Three magnet rings, 27 outside and 21 inside, sit on a stainless steel carrier and repel each other. One part has to clamp them from below and also keep a small bearing from dropping out.

Zero is the underside of the rings, up positive, in mm. The carrier ends in an M20 x 1 male thread from -6 to 0. The bearing, 13 across, lies inside it, flush at -6. A 5.7 shaft pin spins through the bearing. Around everything turns a rotor with a 30 bore and its floor at -9.8.

At assembly the carrier is lowered through the rotor's own magnet rings, bore 28, and the two sets of magnets must not touch. The rings push down with 170 N at most. Conditions are high vacuum, clean and dry, up to 80 °C. We need 1,500 a year.

Stainless steel on stainless steel tends to seize in a clean, dry thread, so the nut is 7075 aluminium, which is also non-magnetic. It is turned from bar, with two milled flats.

The outside is 27.4 mm, a little more than the 27 mm rings. Going down through the 28 mm bore, the nut has 0.3 mm a side where the rings have 0.5. It touches first and guides them in. A 0.7 mm chamfer on its lower edge helps it enter.

The nut reaches 1.4 mm below the carrier, where a 1 mm thick lip closes in to an 11 mm hole. That catches the bearing's outer ring but leaves the pin 2.6 mm free all round. The lip stays 0.4 mm off the bearing, so tightening the nut loads only the magnets.

Flats 24 mm apart and 3 mm high take a spanner. At 170 N the M20 thread is barely loaded.

The part in CadQuery (millimetres):

```python
"""Magnet nut. Here z = 0 is the carrier's lower end, 6 mm below the underside of the rings."""

import cadquery as cq

BREAK = 0.3
LEAD_IN = 0.7
NUT_D, NUT_THREAD, NUT_H, NUT_FLATS, NUT_FLAT_H = 27.4, 20, 6, 24, 3  # M20 x 1; wider than the fixed rings, it leads them into the rotor's
NUT_LIP_D, NUT_AIR, NUT_FOOT = 11, 0.4, 1.4  # the nut's lip shuts the safety bearing in

nut = (
    cq.Workplane("XY", origin=(0, 0, -NUT_FOOT))
    .circle(NUT_D / 2)
    .extrude(NUT_FOOT + NUT_H)
    .faces("<Z").chamfer(LEAD_IN)
    .faces(">Z").chamfer(BREAK)
    .faces(">Z").workplane()
    .cboreHole(NUT_LIP_D, NUT_THREAD, NUT_H + NUT_AIR)
)

flats = (
    cq.Workplane("XY", origin=(0, 0, -NUT_FOOT))
    .rarray(1, NUT_FLATS + NUT_D, 1, 2)
    .rect(NUT_D, NUT_D)
    .extrude(NUT_FLAT_H)
)

result = nut.cut(flats)
```
